A robot's table is driven by a screw that lies in a channel below it. A fixed cover has to keep drips and swarf off the screw over the full travel, while the table passes along it: the cover runs through a tunnel in the table. Datum: the tunnel's floor and centre line.

- The tunnel is 120 wide, 8 high at its sides and 15.5 at the middle, with an arched roof.
- The channel's walls are 116 apart over their outsides, and end 8 below the datum.
- End caps stand 502 apart. Each has two pegs, 3.6 wide x 3.9 high and 7 long, at 47 either side and 5.3 up. Nothing else holds the cover.
- A hand that leans on it with 50 N must not push it onto the tunnel's floor.
- Flux and glue are scraped off it.
- 200 a year.

The section is the same all along, so this is a sawn extrusion in 6063-T6 with no further machining. Metal also stands scraping.

It follows the tunnel with 1 of clearance: 118 wide, skirts 1 above the floor, crown at 14.5. The arch sheds drips to the sides, and the skirts' outer faces stand 1 outside the channel's walls.

The wall is 2 thick. With arch, skirts and peg bores the section has about 4,100 mm⁴, so 50 N at mid-length bends it 50 x 502³ / (48 x 69,000 x 4,100) = 0.5 mm, half the clearance.

Bores of 5.4 take the pegs, whose diagonal is 5.3. Each bore is open below by a slot 2 wide, so the profile has no closed hollow and the die stays simple. At 501.6 long it has 0.2 of play at each end. Two fine grooves run along the top.

The part in CadQuery (millimetres):

```python
"""X cover. It runs along x; the tunnel's floor lies at z = 62, and its centre line at y = 0."""

import math
import cadquery as cq

SIDES = (-1, 1)
BASE_LENGTH = 524
X_ORIGIN_Y = 399.5
X_REAR = X_ORIGIN_Y - BASE_LENGTH
X_FRONT = X_ORIGIN_Y
X_COVER_HALF = 59
X_SKIRT = 63
X_EAVES = 69.3
X_CROWN = 76.5
X_GROOVE = 40
X_CAP_T = 11
X_PEG = (47, 67.3)
X_ARCH_R = (X_COVER_HALF**2 + (X_CROWN - X_EAVES) ** 2) / (2 * (X_CROWN - X_EAVES))

X_COVER_ENDS = (X_REAR + X_CAP_T + 0.2, X_FRONT - X_CAP_T - 0.2)
LENGTH = X_COVER_ENDS[1] - X_COVER_ENDS[0]


def section():
    return cq.Workplane("YZ", origin=(X_COVER_ENDS[0], 0, 0))


def arch(half, bottom, rise=0.0, radius=1.5):
    """The cover's arch, so much higher, on upright sides."""
    eaves = X_CROWN - X_ARCH_R + math.sqrt((X_ARCH_R + rise) ** 2 - half**2)
    return (
        section()
        .moveTo(-half, eaves)
        .lineTo(-half, bottom)
        .lineTo(half, bottom)
        .lineTo(half, eaves)
        .threePointArc((0, X_CROWN + rise), (-half, eaves))
        .close()
        .extrude(LENGTH)
        .edges("|X")
        .edges(">Z")
        .fillet(radius)
    )


y, z = X_PEG
groove_z = X_CROWN - X_ARCH_R + math.sqrt(X_ARCH_R**2 - X_GROOVE**2)

ports = section().pushPoints([(s * y, z + 2.5) for s in SIDES]).rect(9, 13).extrude(LENGTH).edges("|X").fillet(3)
room = arch(X_COVER_HALF - 2, X_SKIRT - 1, -2, 0.5).cut(ports)
bores = section().pushPoints([(s * y, z) for s in SIDES]).circle(2.7).extrude(LENGTH)
slits = section().pushPoints([(s * y, z - 3) for s in SIDES]).rect(2, 4).extrude(LENGTH)
arch_grooves = section().pushPoints([(s * X_GROOVE, groove_z) for s in SIDES]).rect(1.2, 1.2).extrude(LENGTH)

cover = arch(X_COVER_HALF, X_SKIRT).cut(room).cut(bores).cut(slits).cut(arch_grooves)

result = cover
```
